In a linear axis, each of six guide rollers is clamped under an aluminium carriage by a 12 mm pin. Something must keep the roller at its height below the carriage; that is this part.

- Distance from the carriage's face to the roller's hub: 3.5 mm, the same for all six, because they share the load.
- The hub has a 12 mm bore and is 21 mm across. The roller's turning ring begins right outside it, 0.5 mm below the hub's face, and mustn't be touched.
- The pin's hole in the carriage is 12 mm for three rollers and 10 mm for the others, with a 0.5 mm lead-in.
- Clamping force 10 kN.
- The roller adds up to 730 N along the pin, 24 mm from its axis.
- Dusty air, a little oil.
- 1,800 a year.

Height matters most here, so the ring is turned from C45 and both faces are ground in a batch to 3.5 mm. Blackening is enough beside oiled felts.

The two ends ask for different diameters. At the roller the foot is 19 mm across, 1 mm inside the turning ring all round. With the 12.2 mm bore that leaves 167 mm², or 60 MPa at 10 kN, which steel on steel takes easily. Aluminium wants a larger area, so the ring flares to 24 mm at the carriage. Allowing for the lead-in of the larger hole, about 320 mm² bear there, at 31 MPa.

The wider end also gives the clamped roller a broader base against tilting. The flare is a cone that rises away from the turning ring, and ends in a 1 mm straight rim.

The model, in CadQuery:

```python
"""Roller spacer."""

import cadquery as cq

ROD_Z = 96
CARRIAGE_TOP = 139
ROOF_DEPTH = 30
ROLLER_W = 19
ROD_DEPTH = CARRIAGE_TOP - ROD_Z
SPACER_BORE, SPACER_FOOT_D, SPACER_D, SPACER_T = 12.2, 19, 24, ROD_DEPTH - ROLLER_W / 2 - ROOF_DEPTH

# Half the section, as (radius, z), revolved about z.
spacer = (
    cq.Workplane("XZ")
    .polyline([
        (SPACER_BORE / 2, 0),
        (SPACER_FOOT_D / 2, 0),
        (SPACER_D / 2, SPACER_T - 1),
        (SPACER_D / 2, SPACER_T),
        (SPACER_BORE / 2, SPACER_T),
    ])
    .close()
    .revolve(360, (0, 0, 0), (0, 1, 0))
)

result = spacer
```
